An ROV rated for 100 m of sea water needs a buoyancy block on its starboard deck, giving at least 3.5 kg of net lift. Measure x outboard from the centreline, y aft, and z up from the deck, in mm.

Four M4 screws go down into the deck at (112,−194), (230,−266), (252,20) and (112,180). Two vertical thrusters need 125 mm passages at (167,−128) and (167,124). A 9 mm pillar stands at (121,−5) and carries a flat top plate at z = 75, which reaches out to x = 157. A removable centre cover ends at x = 69.7. A lamp in a 50 mm wide clamp stands on the deck at x = 270, from y = −310 to −198, and its cable drops at y = −186. Stay within x = 300 and 320 fore and aft. It gets knocked against quays. One per vehicle, 20 a year.

At 100 m the water presses with 1.0 MPa. Closed-cell PVC foam of 160 kg/m³ crushes at 3.4 MPa and lifts about 0.87 kg per litre in the sea. The block holds roughly 5 litres, so it lifts a little over 4 kg.

Foam mills quickly and needs no mould; paint closes the cut surface. The block is 75 mm thick, level with the pillar's top, and flat under the top plate. Farther out it falls away gently to a 27 mm shoulder radius, which sheds knocks better than a sharp foam edge. The ends sweep out into rounded horns, and a notch from x = 243 clears the lamp and its cable.

Screw heads would sink into foam. Each screw therefore sits in an 11 mm pocket that leaves 21 mm of foam, with a 7 mm hole below for a hard sleeve. The passages have 3 mm lips at the top. A 12 mm cross-hole opens through the aft wall of the rear one.

CAD program (CadQuery, mm):

```python
"""Starboard float. Here x runs to port, so the finished part lies at negative x: the brief's x with its sign changed."""

import math
import cadquery as cq

MID_Y = -12  # the plan outline, before the notch is cut, is symmetric fore and aft about this
FLOAT_H, FLOAT_HALF, COVER_HALF, SEAM = 75, 273, 70, 0.6
NOSE_REACH, KNEE_X, SWEEP, KNEE_R, HORN_R = 190, 76, 33.5, 18, 34
CROWN_Y, CROWN_FLAT_R, CROWN_R, SHOULDER_R = -6, 175, 460, 27
DUCT_X, DUCT_MID_Y, DUCT_PITCH, DUCT_D, DUCT_LIP_R = 167, -2, 252, 125, 3
DUCT_YS = (DUCT_MID_Y - DUCT_PITCH / 2, DUCT_MID_Y + DUCT_PITCH / 2)
DRAIN_D, DRAIN_Z, DRAIN_ANGLE, DRAIN_REACH = 12, 44, 108, 105  # the hole in each rear duct's aft wall
NOTCH_X, NOTCH_Y, NOTCH_R, NOTCH_LIP_R = 243, -174, 12, 4
FLOAT_SCREWS = ((112, -194), (230, -266), (252, 20), (112, 180))
FLOAT_POCKET_D = 11
SLEEVE_D = 7
SLEEVE_L = 21
TOP_Y, TIE_X = -5, 121
PILLAR_HOLE_D = 9.4


def polar(r, angle):
    return r * math.cos(math.radians(angle)), r * math.sin(math.radians(angle))


def whole(half):
    """A closed outline from its port half."""
    return [*half, *[(-x, y) for x, y in reversed(half)]]


def crown_height(r):
    return FLOAT_H - CROWN_R + math.sqrt(CROWN_R ** 2 - max(r - CROWN_FLAT_R, 0) ** 2)


def float_skin():
    """All three sections as one body: flat amidships, falling toward the horns, with a round shoulder."""
    rim = 400
    horn = NOSE_REACH + (FLOAT_HALF - KNEE_X) * math.tan(math.radians(SWEEP))
    outline = whole([
        (KNEE_X, MID_Y - NOSE_REACH),
        (FLOAT_HALF, MID_Y - horn),
        (FLOAT_HALF, MID_Y + horn),
        (KNEE_X, MID_Y + NOSE_REACH),
    ])
    block = (
        cq.Workplane("XY")
        .polyline(outline).close()
        .extrude(FLOAT_H + 10)
        .edges("|Z").filter(lambda e: abs(e.Center().x) > FLOAT_HALF - 1).fillet(HORN_R)
        .edges("|Z").filter(lambda e: abs(e.Center().x) < KNEE_X + 1e-3).fillet(KNEE_R)
    )
    crown = (
        cq.Workplane("YZ", origin=(0, CROWN_Y, 0))
        .moveTo(CROWN_FLAT_R, FLOAT_H)
        .lineTo(0, FLOAT_H)
        .lineTo(0, -10)
        .lineTo(rim, -10)
        .lineTo(rim, crown_height(rim))
        .threePointArc((300, crown_height(300)), (CROWN_FLAT_R, FLOAT_H))
        .close()
        .revolve(360, (0, 0), (0, 1))
    )
    return (
        block.intersect(crown)
        .faces().filter(lambda f: abs(f.normalAt().z) < 1e-3)
        .edges().filter(lambda e: e.BoundingBox().zmin > 1)
        .fillet(SHOULDER_R)
    )


def on_notch_lip(e):
    b, c = e.BoundingBox(), e.Center()
    if b.xmin < NOTCH_X - 0.1 or b.ymax > NOTCH_Y + 0.1 or b.zmax < 1:
        return False
    return e.geomType() != "LINE" or (
        b.zmax < FLOAT_H - SHOULDER_R - 5
        and abs(c.y - NOTCH_Y + NOTCH_R) > 0.1
        and abs(c.x - NOTCH_X - NOTCH_R) > 0.1
    )


def make_port_float():
    port_side = (
        cq.Workplane("XY")
        .box(300, 1000, 300, centered=(False, True, True))
        .translate((COVER_HALF + SEAM / 2, 0, 0))
    )
    notch = (
        cq.Workplane("XY")
        .box(100, 200, FLOAT_H, centered=False)
        .edges("|Z").fillet(NOTCH_R)
        .translate((NOTCH_X, NOTCH_Y - 200, 0))
    )
    side = float_skin().intersect(port_side).cut(notch)
    side = side.edges().filter(on_notch_lip).fillet(NOTCH_LIP_R)

    ducts = (
        cq.Workplane("XY")
        .pushPoints([(DUCT_X, y) for y in DUCT_YS])
        .circle(DUCT_D / 2)
        .extrude(FLOAT_H)
    )
    side = (
        side.cut(ducts)
        .faces("%CYLINDER").filter(lambda f: abs(f.BoundingBox().xlen - DUCT_D) < 0.5)
        .edges().filter(lambda e: e.BoundingBox().zmin > 1)
        .fillet(DUCT_LIP_R)
    )

    side = (
        side.copyWorkplane(cq.Workplane("XY", origin=(0, 0, FLOAT_H)))
        .pushPoints(FLOAT_SCREWS)
        .cboreHole(SLEEVE_D, FLOAT_POCKET_D, FLOAT_H - SLEEVE_L)
        .pushPoints([(TIE_X, TOP_Y)])
        .hole(PILLAR_HOLE_D)
    )

    dx, dy = polar(DRAIN_REACH, DRAIN_ANGLE)
    drain = (
        cq.Workplane(cq.Plane(origin=(DUCT_X + dx, DUCT_YS[1] + dy, DRAIN_Z), xDir=(0, 0, 1), normal=(dx, dy, 0)))
        .circle(DRAIN_D / 2)
        .extrude(-(DRAIN_REACH - DUCT_D / 2 + 1))
    )
    return side.cut(drain)


part = make_port_float()

result = part.mirror("YZ")
```
